Six roller switches tell a valve actuator where it stands and whether it is overloaded. Each needs a cam, and all six should be alike.

The cams sit on two shafts, 8 mm across and plain. At set-up a fitter turns each one to its own angle and fixes it there, working from the side. The switches are stacked at a pitch of 10.3 mm, with a cam beside each.

The roller is 4.8 mm across and 4.8 mm wide. At rest its centre is 12.4 mm from the shaft's axis. The switch changes over when the roller is lifted 1.6 mm, and the roller may be lifted 3 mm. Once tripped, a switch must stay so for at least another 25° of turn, and it must be free again over the other 100° or so. Roller forces are light, and motion is slow.

The space is sealed, at -30 to 70 °C. Quantity: 18,000 a year.

At 18,000 a year a zinc die casting gives the profile without any cutting; only the bore and the screw's thread are machined.

The base circle has a radius of 10 mm, where the roller rests. The lobe's radius is 13 mm, a lift of 3 mm, so the 1.6 mm switching point is passed with certainty. The lobe spans 50°, and straight ramps run from it at a tangent into the base circle, so the roller climbs without a jolt. The ramps start 65° from the lobe's middle, and the roller is up 1.6 mm after acos(12.4/14) = 28° of them. The switch is thus held for about 2 × (65 − 28) = 74°, and is free for the rest.

The cam is 8 mm thick, which leaves 2.3 mm to the next one. A pocket from one face leaves a rim of about 1.8 mm, a hub and a 2.5 mm floor, so the casting has no thick lump. Opposite the lobe an 8 mm wide rib gives the M3 set screw 6 mm of thread.

The model, in CadQuery:

```python
"""Cam."""

from math import acos, cos, degrees, radians, sin, tan
import cadquery as cq

RUN = 0.05
SHAFT_D = 8
CAM_R = 10
LOBE_R = 13
LOBE = 25
CAM_H = 8


def polar(r, angle):
    return r * cos(radians(angle)), r * sin(radians(angle))


RAMP = LOBE + degrees(acos(CAM_R / LOBE_R))  # where the ramps leave the base circle


def outline(inset=0):
    """The cam's outline, moved inwards by inset."""
    base, lobe = CAM_R - inset, LOBE_R - inset
    tip = RAMP - degrees(acos(base / lobe))
    return (
        cq.Workplane("XY")
        .moveTo(*polar(base, RAMP))
        .threePointArc((-base, 0), polar(base, -RAMP))
        .lineTo(*polar(lobe, -tip))
        .threePointArc((lobe, 0), polar(lobe, tip))
        .close()
    )


def pocket(inset=0):
    """The pocket's section, with its walls moved inwards by inset."""
    return (
        cq.Sketch()
        .face(outline(1.8 + inset).val())
        .circle(5.9 + inset, mode="s")
        .push([(-CAM_R / 2, 0)])
        .rect(CAM_R, 8 + 2 * inset, mode="s")
        .reset()
        .clean()
        .vertices(cq.selectors.BoxSelector((-CAM_R, -CAM_R, -1), (0, CAM_R, 1)))
        .fillet(0.7 - inset)
        .reset()
    )


def cam_casting():
    depth = CAM_H - 2.5
    recess = (
        cq.Workplane("XY", origin=(0, 0, 2.5))
        .placeSketch(
            pocket(depth * tan(radians(2))),
            pocket().moved(cq.Location(cq.Vector(0, 0, depth))),
        )
        .loft()
    )
    return outline().extrude(CAM_H, taper=1).cut(recess)


bore = cq.Workplane("XY").circle((SHAFT_D + RUN) / 2).extrude(CAM_H)
screw_hole = cq.Workplane("YZ", origin=(0, 0, CAM_H / 2)).circle(3 / 2).extrude(-CAM_R)

result = cam_casting().cut(bore).cut(screw_hole)
```
